A driven arm on a rescue robot swings about a lengthwise axis. This fixed part ends its travel and carries the sensors for both ends.

Datum: the arm's axis; heights upward.
- It is screwed to the face of a 20 mm slotted bar, whose slot takes M5 nuts 20 mm below the axis.
- A hub 50 mm in diameter turns through its middle.
- The arm carries an 8 mm pin, 30 mm from the axis. It crosses a 2 mm running gap and reaches 6 mm further. It must stop 45 degrees outward and 24 degrees inward of upright.
- A disc on the arm, 36 mm in radius, turns in front and should hide any gap that could catch a finger.
- A magnet on the arm, at 44 mm radius, works two reed switches with M8 threads at the ends of travel.
- A cover has two M4 screws, 44 mm to either side and 15 mm up.
- Worst torque on the stop: 41 N m.
- One part must serve left and right arms. Four a year, in lake water.

A flat arch round the hub can do all of this in one plate. Every hole goes right through, so the same piece, turned over, serves the other arm.

It is laser-cut from 6 mm 6061, the pin's reach, then tapped. The inner radius of 27 mm clears the hub by 2 mm. The outer radius of 54 mm leaves 6 mm of metal outside the switch threads.

The stop is a notch in the inner edge, 8.4 mm wide on the pin's 30 mm radius. Its ends are shortened by the 0.2 mm of side play, so the pin touches at exactly 45 and 24 degrees. It reaches out to 34.2 mm, still behind the 36 mm disc.

At 41 N m the pin presses with 41/0.03 = 1,370 N. The plate begins at 27 mm, so the notch's end backs only 7 mm of the pin's width. Over 7 x 6 mm that is 33 MPa, easy for this alloy.

Two legs run down to the bar, each with a 5.5 mm hole, 88 mm apart for a firm stand.

The model, in build123d:

```python
"""Quadrant. An arch over the hub: the stop pin runs in a notch of its inner edge, and it carries the end switches and the cover, here called the hood.

The origin lies on the arm's axis; x points outward, y up, and z through the plate.
"""

import math
from build123d import *

CLEAR = {3: 3.4, 4: 4.5, 5: 5.5, 6: 6.6, 10: 10.2, 12: 12.5, 20: 20.5}
PROFILE = 20
OPEN, SHUT = -45, 24  # the ends of travel, in degrees inward of upright
CHEEK_PLATE_T = 6
PLATE_LOW = -29
QUADRANT_R = 54
QUADRANT_SCREW = 44
HUB_D = 50
STOP_D = 8
STOP_H = 30
STOP_PLAY = 0.4
MAGNET_H = 44
HOOD_SCREW = (44, 15)


def polar(r, angle):
    return r * math.cos(math.radians(angle)), r * math.sin(math.radians(angle))


def swung(r, angle):
    """The point (x, y) at r from the arm's axis, so many degrees inward of upright."""
    return polar(r, 90 + angle)


END_SWITCHES = [swung(MAGNET_H, a) for a in (SHUT, OPEN)]
HOOD_SCREWS = [(s * HOOD_SCREW[0], HOOD_SCREW[1]) for s in (-1, 1)]

short = math.degrees(STOP_PLAY / 2 / STOP_H)
with BuildPart() as quadrant:
    with BuildSketch() as plan:
        for r, mode in ((QUADRANT_R, Mode.ADD), (HUB_D / 2 + 2, Mode.SUBTRACT)):
            SlotCenterPoint((0, -r), (0, 0), 2 * r, mode=mode)
        with Locations((0, PLATE_LOW)):
            Rectangle(3 * QUADRANT_R, 3 * QUADRANT_R, align=(Align.CENTER, Align.MAX), mode=Mode.SUBTRACT)
        fillet(plan.vertices().group_by(Axis.Y)[0], 3)
        SlotArc(CenterArc((0, 0), STOP_H, 90 + OPEN + short, SHUT - OPEN - 2 * short), STOP_D + STOP_PLAY, mode=Mode.SUBTRACT)
        with Locations(*[(s * QUADRANT_SCREW, -PROFILE) for s in (-1, 1)]):
            Circle(CLEAR[5] / 2, mode=Mode.SUBTRACT)
        with Locations(*END_SWITCHES):
            Circle(8 / 2, mode=Mode.SUBTRACT)
        with Locations(*HOOD_SCREWS):
            Circle(4 / 2, mode=Mode.SUBTRACT)
    extrude(amount=CHEEK_PLATE_T)

result = quadrant.part
```
